A camera gimbal hangs from a beam made of two flat plates, each 2 mm thick, with their facing sides 30 mm apart. On its own this pair twists too easily. We want a web that stands upright between them and is bonded to both, one along the front and one along the rear of the beam's left half.

Both plates have three matching slots for it, 2.4 mm wide and 14.6 mm long with round ends, centred 10, 33 and 56 mm from the web's inboard end. Between its neighbours 68 mm of length is free, from 1 mm before the web's inboard end. Nothing may stand out beyond the plates' outer faces. In a hard landing the beam's twist of about 5 N m puts some 4 N of shear on each millimetre of the web's long edges. 400 a year, for dry outdoor use.

The web turns two loose plates into a closed box, so it only has to carry shear. At 4 N/mm a 2 mm sheet sees 2 MPa. I rout it from phenolic laminate, which bonds well and is light.

It is 66 mm long, which leaves about 1 mm at each end, because the plates still twist easily wherever no web joins them. The shear per millimetre depends on the box's section, not on the web's length. Three tabs on each long edge, 10 mm wide, enter the slots and end flush with the plates' outer faces. If the glue failed, the web would first slide about 1 mm, since the slots are longer than the tabs, and until the tabs bore on the slots' ends the plates would twist as easily as with no web. Each tab would then carry 4 x 66 / 3 = 88 N, or about 4 MPa in shear.

The inner corners of the tabs have a radius of 1.1 mm, since a round cutter cannot leave them sharp; the slots are long enough to take these radii. Between the tabs the web is 29.8 mm high, which leaves 0.1 mm for glue at each plate. In the slots there is 0.2 mm on each face.

CAD program (CadQuery, mm):

```python
"""Left beam web."""

import cadquery as cq

PLATE = 2
CLAMP_HALF = 15
FACE = CLAMP_HALF + PLATE
LEFT_WEB = (-26, 66, 5.5)
WEB_TAB = 10
WEB_ROOT = 1.1
WEB_BOND = 0.1


def web_tabs(length):
    return [WEB_TAB, length / 2, length - WEB_TAB]


length = LEFT_WEB[1]

half = CLAMP_HALF - WEB_BOND
tabs = (
    cq.Workplane("XY")
    .pushPoints([(x, 0) for x in web_tabs(length)])
    .rect(WEB_TAB, 2 * FACE)
    .extrude(PLATE)
)
web = (
    cq.Workplane("XY")
    .box(length, 2 * half, PLATE, centered=(False, True, False))
    .union(tabs)
)

# round the tab roots
web = (
    web.edges("|Z")
    .edges(cq.selectors.BoxSelector((1, -CLAMP_HALF, 0), (length - 1, CLAMP_HALF, PLATE)))
    .fillet(WEB_ROOT)
)

result = web
```
